- Smooth idler on the back of an 8-rib belt, 28.5 mm wide. The belt may not bend tighter than 60 mm diameter and has to stay centred.
- Datum: the belt's centre plane, positive toward the engine.
- Bearing: outer ring 40 mm across, 17.5 mm wide, from -8 to +9.5 mm. It must not shift in the pulley.
- Fixed dust shield on the engine side: 58.6 mm across, its rim between +15.5 and +16.5 mm. It should sit inside the pulley's edge.
- Arm's face at -26 mm, engine bracket at +24 mm. A housing 76.4 mm across stands 85 mm away, and the belt passes between.
- Load: 600 N peaks. Stones, spray, up to 100 °C.
- 30,000 a year.

Injection-moulding glass-filled polyamide 6 round the bearing makes running face, hub and bearing seat in one shot. Two 1.5 mm lips reach in to 36 mm diameter and lock the outer ring.

The diameter is 70 mm, above the belt's limit, and leaves 11.8 mm to the housing. At 34 mm wide the pulley has 2.75 mm to spare on each side of the belt. The face is 0.16 mm higher in radius at the middle; that crown centres the belt and lets both mould halves draw.

The rim is about 3.8 mm thick and the hub 3.5 mm. A 2.5 mm web centred on the bearing joins them, with 18 ribs of 1.8 mm behind it, so walls stay thin and cool evenly. On the engine side the rim stands out past the hub and surrounds the shield, with a gap of 1.9 mm.

The part in CadQuery (millimetres):

```python
"""Pulley. Moulded round the bearing, whose outer ring it holds between two lips.

z points toward the engine from the pulley's rear edge, on the arm's side; the belt's centre plane is at z = 17.
"""

from math import cos, radians, sin, tan
import cadquery as cq

FACE = 50
PULLEY_D, PULLEY_W, PULLEY_FRONT, RECESS_R, RIM_EDGE = 70, 34, FACE - 7, 31.2, 0.4  # for an 8-rib PK belt
BEARING_D = 40
BEARING_W = 17.5
BEARING_EDGE = 0.6
FRONT_RECESS, LIP, LIP_D = 6, 1.5, 36
PULLEY_HUB_R, PULLEY_WEB, PULLEY_RIBS, PULLEY_RIB, MOULD_DRAFT = 23.5, 2.5, 18, 1.8, 1
CROWN = 0.16  # centres the belt, and is the running face's draft
BEARING_FRONT = PULLEY_FRONT - FRONT_RECESS - LIP
SHOULDER = BEARING_FRONT - BEARING_W
BEARING_SEAT = SHOULDER - (PULLEY_FRONT - PULLEY_W)  # from the pulley's rear face


def polar(r, angle):
    return r * cos(radians(angle)), r * sin(radians(angle))


def section(*corners):
    """Half a section to revolve about z, from corners (r, z) or (r, z, radius)."""
    points = [c[:2] for c in corners]
    half = cq.Sketch().polygon(points + points[:1])
    for r, z, radius in (c for c in corners if len(c) == 3):
        half.reset().vertices(cq.selectors.NearestToPointSelector((r, z, 0))).fillet(radius)
    return half.reset()


r, c, seat, lip, lean = PULLEY_D / 2, RIM_EDGE, BEARING_D / 2, LIP_D / 2, tan(radians(MOULD_DRAFT))
low, high = BEARING_SEAT, BEARING_SEAT + BEARING_W
rear, front, depth = low - LIP, high + LIP, LIP + (BEARING_W - PULLEY_WEB) / 2
web, half = front - depth, PULLEY_RIB / 2
profile = section(
    (r - CROWN, 0, c), (r, PULLEY_W / 2), (r - CROWN, PULLEY_W, c), (RECESS_R, PULLEY_W, c), (RECESS_R - (PULLEY_W - web) * lean, web, 0.8),
    (PULLEY_HUB_R + depth * lean, web, 0.8), (PULLEY_HUB_R, front, 0.8), (lip + 0.2, front), (lip, high), (seat, high, BEARING_EDGE),
    (seat, low, BEARING_EDGE), (lip, low), (lip + 0.2, rear), (RECESS_R - rear * lean, rear), (RECESS_R, 0, c),
)
pulley = cq.Workplane("XZ").placeSketch(profile).revolve(360, (0, 0, 0), (0, 1, 0))

# Pockets between the ribs behind the web
pitch = 360 / PULLEY_RIBS
x, y = polar(half / sin(radians(pitch / 2)), pitch / 2)  # where the flanks of two ribs would meet
dx, dy = polar(PULLEY_D, pitch)
outline = (
    cq.Sketch()
    .circle(RECESS_R - 0.2)
    .circle(PULLEY_HUB_R, mode="s")
    .polygon([(x, y), (x + PULLEY_D, y), (x + dx, y + dy), (x, y)], mode="i")
    .vertices()
    .fillet(1.2)
    .reset()
)
pocket = (
    cq.Workplane("XY", origin=(0, 0, rear))
    .placeSketch(outline)
    .extrude(depth, taper=MOULD_DRAFT)
    .faces(">Z")
    .edges()
    .fillet(0.8)
)
for i in range(PULLEY_RIBS):
    pulley = pulley.cut(pocket.rotate((0, 0, 0), (0, 0, 1), i * pitch))

result = pulley
```
